- Lies between a plastic drum flange and the metal hub bolted to it.
- Datum: drum axis, on the flange's outer face.
- The hub's face must stand 2 mm off the flange, so that its shoulder meets a bearing set 2 mm further out.
- Hub: 66 mm across, with a 28 mm spigot that passes through into the flange, and three M6 bolts on a 25 mm radius, at 0°, 120° and 240°.
- The flange is solid out to 44 mm radius. Beyond that it has six spokes, 24 mm wide, centred every 60° from 0°.
- Screw pilots for 4.2 mm tapping screws: 56 mm radius, at 60°, 180° and 300°.
- A connector begins at 72 mm radius.
- The hub's spigot carries half the drum's weight, about 50 N; this piece is clamped by the hub's bolts. Rain and splashes.
- One per reel, 12 a year.

Two millimetres is the distance asked for, so the plate is plain 2 mm 5052 sheet, cut flat by laser and powder coated.

It also gives the hub a metal seat. The hub alone would press on the plastic only out to 33 mm radius. The plate carries on over the solid centre and onto the spokes.

At 136 mm across it reaches the three tapping screws on the spokes with 12 mm from their centres to the edge, and stays 4 mm clear of the connector.

The centre hole is 28.4 mm, so the hub's spigot passes through and finds its centre in the flange, not in the sheet. Three 6.6 mm holes clear the hub bolts and three 4.5 mm holes clear the tapping screws.

The model, in build123d:

```python
"""Hub plate."""

import math
from build123d import *

LOW = (Align.CENTER, Align.CENTER, Align.MIN)
CLEAR = {3: 3.4, 4: 4.5, 5: 5.5, 6: 6.6, 8: 9.0}
SHEET_T = 2
HUB_PLATE_D, HUB_PLATE_SCREW_R = 136, 56
TIE_RODS = 3
REEL_HUB_SCREW_R = 25
SPIGOT_D = 28


def polar(r, angle):
    return r * math.cos(math.radians(angle)), r * math.sin(math.radians(angle))


FLANGE_BORE = SPIGOT_D + 0.2
HUB_PLATE_SCREWS = [polar(HUB_PLATE_SCREW_R, (k + 0.5) * 360 / TIE_RODS) for k in range(TIE_RODS)]

with BuildPart() as part:
    Cylinder(HUB_PLATE_D / 2, SHEET_T, align=LOW)
    Hole(FLANGE_BORE / 2 + 0.1)
    with PolarLocations(REEL_HUB_SCREW_R, TIE_RODS):
        Hole(CLEAR[6] / 2)
    with Locations(*HUB_PLATE_SCREWS):
        Hole(CLEAR[4] / 2)

result = part.part
```
